Two million of these a year clamp equipment ears onto plastic M6 × 1 studs in a rack, turned by fingers at about 0.5 N·m.

Measured from the face that bears on the ear, the stud's plain 6.2 shank can reach 3.9 deep and its tip 19.6; the tip's last 1.3 is tapered. With the thickest ear, the tip reaches only 14.5. The ear has a slot 6.4 wide or more. Pull on the stud is up to 390 N, steady, indoors.

Studs may stand 12.7 apart. The rack's door leaves 33 in front of the thickest ear. Technicians also use a 10 mm socket, a size 2 type Z cross driver or a flat blade. Our moulds have no side slides and no unscrewing cores.

Fingers and a 10 mm socket both have to turn it, so the body is meant as a long hexagon with a shallow flute in each flat. It is 10.1 across at the collar and drafts below 10.0 within 6 mm, where the socket fits. As drawn, though, the hexagon stands 30° out, and the flutes cut away its corners instead. That leaves lands 2.6 wide and at most 10.3 across their edges, on which a 10 mm socket slips. Before the mould is made, the hexagon must be turned 30° about its axis, with the flutes left where they are.

A 12.6 collar spreads the clamp over the ear. That leaves 0.1 to a neighbour at 12.7, so studs that sit unevenly can make two collars touch.

The mouth, 6.7 wide and 4.0 deep, swallows the shank. Full thread runs from 5.0 to 19.5, and the hole goes on to 21 for the tip. With the thickest ear, 14.5 − 1.3 − 5.0 = 8.2 mm of full thread engages.

PA6-GF30 is moulded along the axis, with the flutes running out at the domed end. With no unscrewing core, the hole is cored and then tapped. The cross recess is 2.9 deep, with a slot across it, and leaves 0.6 above the hole's point. Overall length is 26, inside the door's 33.

CAD program (CadQuery, mm):

```python
"""Thumb nut."""

import cadquery as cq
from math import atan2, cos, radians, sin, tan

DRAFT = 0.5
THREAD_D = 6.0
PITCH = 1.0
NUT_L = 26.0
FLATS, HEX_AF = 6, 10.1  # at the collar; drafted to 10.0 and under for a 10 mm socket (ISO 272)
COLLAR_D, COLLAR_T, COLLAR_R = 12.6, 2.5, 0.4
CONE_FROM, CAP_D, CAP_FROM, CAP_TO, CAP_R = 21.2, 9.4, 22.9, 24.7, 0.8
FLUTE_R, FLUTE_DEEP, FLUTE_FROM = 2.4, 0.5, 6.0
POCKET_D, POCKET_PCD, MOUTH_D = 1.2, 9.6, 6.7
POCKET_DEEP, MOUTH_L, TAPPED_L, HOLE_L = 1.5, 4.0, 19.5, 21.0
TAP_DRILL, DRILL_POINT, CORE_TAPER = THREAD_D - PITCH, 1.5, 0.15
CROSS_D, CROSS_FOOT, CROSS_WING, CROSS_DEEP, CROSS_HEART = 5.3, 2.3, 1.03, 2.9, 2.6  # for a size 2 bit of ISO 4757 type Z
SLOT_DEEP, SLOT_TURN, SLOT_DRAFT = 2.0, 30, 1
SLOT_W = CROSS_WING + 2 * CROSS_DEEP * tan(radians(SLOT_DRAFT))
tapped = True

flute = (
    cq.Workplane("XY")
    .moveTo(-NUT_L, 0)
    .lineTo(-NUT_L, FLUTE_R)
    .lineTo(0, FLUTE_R)
    .tangentArcPoint((FLUTE_R, -FLUTE_R))
    .close()
    .revolve(360, (0, 0, 0), (1, 0, 0))
)

# Hexagon, which necks down to a domed cap
apex, rim = (-NUT_L, 0), (-CAP_TO, CAP_D / 2 - 0.05)
rise = NUT_L - CAP_TO
dome_r = (rim[1] ** 2 + rise**2) / (2 * rise)
half = atan2(rise, rim[1])
dome_mid = (-NUT_L + dome_r * (1 - cos(half)), dome_r * sin(half))
profile = (
    cq.Sketch()
    .segment(apex, (0, 0))
    .segment((0, 0), (0, COLLAR_D / 2))
    .segment((0, COLLAR_D / 2), (-CONE_FROM, COLLAR_D / 2))
    .segment((-CONE_FROM, COLLAR_D / 2), (-CAP_FROM, CAP_D / 2))
    .segment((-CAP_FROM, CAP_D / 2), rim)
    .arc(rim, dome_mid, apex)
    .assemble()
    # both ends of the cap's side
    .vertices(cq.selectors.BoxSelector((-CAP_TO - 0.1, rim[1] - 0.1, -1), (-CAP_FROM + 0.1, CAP_D / 2 + 0.1, 1)))
    .fillet(CAP_R)
)
envelope = cq.Workplane("XY").placeSketch(profile).revolve(360, (0, 0, 0), (1, 0, 0))
nut = (
    cq.Workplane("ZY", origin=(-COLLAR_T, 0, 0))
    .transformed(rotate=(0, 0, 30))
    .polygon(FLATS, HEX_AF, circumscribed=True)
    .extrude(NUT_L - COLLAR_T, taper=DRAFT)
    .intersect(envelope)
)

# Collar
collar = (
    cq.Workplane("ZY")
    .circle(COLLAR_D / 2)
    .extrude(COLLAR_T)
    .edges("%CIRCLE")
    .fillet(COLLAR_R)
)
nut = nut.union(collar)

# Six round-ended flutes; as drawn, they fall on the hexagon's corners
flute = flute.rotate((0, 0, 0), (0, 0, 1), DRAFT).translate(
    (-FLUTE_FROM, HEX_AF / 2 - FLUTE_DEEP + FLUTE_R, 0)
)
for i in range(FLATS):
    nut = nut.cut(flute.rotate((0, 0, 0), (1, 0, 0), i * 360 / FLATS))

# Pockets in the bearing face
pockets = (
    cq.Workplane("YZ")
    .polarArray(POCKET_PCD / 2, 0, 360, FLATS)
    .circle(POCKET_D / 2)
    .extrude(-POCKET_DEEP)
)
nut = nut.cut(pockets)

# Mouth for the plain shank, and the cored hole
hole = (
    cq.Workplane("XY")
    .polyline([
        (0, 0),
        (-HOLE_L - DRILL_POINT, 0),
        (-HOLE_L, TAP_DRILL / 2 - (0 if tapped else CORE_TAPER)),
        (-MOUTH_L - PITCH, TAP_DRILL / 2),
        (-MOUTH_L, MOUTH_D / 2 - 0.05),
        (0, MOUTH_D / 2),
    ])
    .close()
    .revolve(360, (0, 0, 0), (1, 0, 0))
)
nut = nut.cut(hole)
if tapped:
    nut = nut.cut(cq.Workplane("ZY").circle(THREAD_D / 2).extrude(TAPPED_L))

# Cross recess, and a slot for a flat blade
top = cq.Plane(
    origin=(-NUT_L, 0, 0),
    xDir=(0, cos(radians(SLOT_TURN)), sin(radians(SLOT_TURN))),
    normal=(1, 0, 0),
)
wing = (
    cq.Workplane(top)
    .rect(CROSS_D, SLOT_W)
    .workplane(offset=CROSS_DEEP)
    .rect(CROSS_FOOT, CROSS_WING)
    .loft()
)
for turn in (0, 90):
    nut = nut.cut(wing.rotate((0, 0, 0), (1, 0, 0), turn))
heart = cq.Workplane(top).rect(CROSS_HEART, CROSS_HEART).extrude(CROSS_DEEP, taper=12)
nut = nut.cut(heart)
narrowing = 2 * SLOT_DEEP * tan(radians(SLOT_DRAFT))
slot = (
    cq.Workplane(top)
    .rect(COLLAR_D, SLOT_W)
    .workplane(offset=SLOT_DEEP)
    .rect(COLLAR_D - narrowing, SLOT_W - narrowing)
    .loft()
)
nut = nut.cut(slot)

result = nut
```
